- Carries an encoder behind a motor's brake, centres it on the motor and covers the brake.
- Datum: the brake's friction plane; distances rearward, mm.
- Brake: 46 across, 0 to 25. Its lead leaves sideways at 12 through a stiff 4 mm sleeve that reaches 27 from the axis.
- Three M3 screws on a 40 circle run through this part and the brake into the motor's end shield. One lies opposite the lead.
- The end shield offers a centring rim 49.96 across, from 0 to 2 in front of the datum, with a shoulder at its front end.
- Encoder: rim 27.94 across and 1.5 long, two M3 screws 39 apart, square to the lead. It must sit within 0.05 of the motor's axis.
- Ten a year, in a closed hull.

The encoder's 0.05 mm has to pass round the brake, which is no precise part. So I make a cup: a 4 mm end plate with a skirt that reaches over the brake to the end shield's rim. Both pilots, 49.97 mm in the skirt and 27.95 in the plate, each +0.01/0, are turned in 303 stainless, which needs no coat to upset them. They are finished in one setting, after the slot is milled, since that can spring the thin skirt. Bores of 50 and 28 would be too loose: 0.04 mm of play on the shield's rim and 0.06 on the encoder's would let the encoder sit 0.02 + 0.03 = 0.05 off the axis, which leaves nothing for errors in turning. On rims of the stated size the closer bores take 0.01 + 0.01 = 0.02 at most, and leave 0.03.

The skirt is 1.5 mm thick and clears the brake by 2. It overlaps the rim by 1.8 mm and stops 0.2 short of the shoulder, so the screws clamp plate, brake and shield and never the skirt.

The lead's stiff sleeve sticks out past the skirt. A 6 mm slot, open at the skirt's mouth, lets the cup slide on over it.

The brake's three screws pass through 3.4 mm holes, and two M3 threads take the encoder.

The part in CadQuery (millimetres):

```python
"""Encoder plate. Its skirt covers the brake and centres the plate on the end shield; its bore centres the encoder.

Z = 0 is the encoder's face, 29 behind the brake's friction plane; Z points forward, to the motor, and the brake's lead leaves toward -Y.
The AT_ values are stations on the motor's axis, also counted forward, with the friction plane at 49.
"""

import math
import cadquery as cq

CLEAR = {2: 2.4, 3: 3.4, 4: 4.5, 5: 5.5, 6: 6.6, 8: 9}
LEAD_IN = 0.3


def circle_of(radius, count, start=0):
    return [(radius * math.cos(a), radius * math.sin(a)) for a in (math.radians(start + 360 * k / count) for k in range(count))]


AT_SHIELD = 51
AT_BRAKE = 49
ENCODER_PLATE_T = 4
BRAKE_L = 25
AT_BRAKE_LEAD = AT_BRAKE - 12
BRAKE_SLOT_W = 6
AT_ENCODER = AT_BRAKE - BRAKE_L - ENCODER_PLATE_T
BRAKE_SCREWS = circle_of(20, 3, 90)
ENCODER_SCREWS = circle_of(19.5, 2)
SKIRT_D = 53
SKIRT_PILOT = 49.97  # +0.01/0, on the end shield's rim of 49.96
ENCODER_PILOT = 27.95  # +0.01/0, on the encoder's rim of 27.94; both are finished in one setting, after the slot
SKIRT_L = AT_SHIELD - 0.2 - AT_ENCODER

# The skirt and its two bores; every outside corner is chamfered
plate = (
    cq.Workplane("XY")
    .circle(SKIRT_D / 2)
    .extrude(SKIRT_L)
    .faces(">Z")
    .workplane()
    .hole(SKIRT_PILOT, SKIRT_L - ENCODER_PLATE_T)
    .hole(ENCODER_PILOT)
    .edges(cq.selectors.RadiusNthSelector(0))
    .chamfer(LEAD_IN)
    .edges(cq.selectors.RadiusNthSelector(-1))
    .chamfer(LEAD_IN)
    .faces(">Z")
    .edges(cq.selectors.RadiusNthSelector(0))
    .chamfer(LEAD_IN)
)

# Screw holes of the brake and the encoder
plate = (
    plate.copyWorkplane(cq.Workplane("XY"))
    .pushPoints(BRAKE_SCREWS)
    .circle(CLEAR[3] / 2)
    .cutBlind(ENCODER_PLATE_T)
    .pushPoints(ENCODER_SCREWS)
    .circle(3 / 2)
    .cutBlind(ENCODER_PLATE_T)
)

# Open to the skirt's mouth, so that the plate slides on past the brake's lead.
slot_depth = SKIRT_L - (AT_BRAKE_LEAD - AT_ENCODER)
brake_slot = (
    cq.Workplane("XZ", origin=(0, 0, SKIRT_L))
    .slot2D(2 * slot_depth + BRAKE_SLOT_W, BRAKE_SLOT_W, 90)
    .extrude(SKIRT_D)
)

result = plate.cut(brake_slot)
```
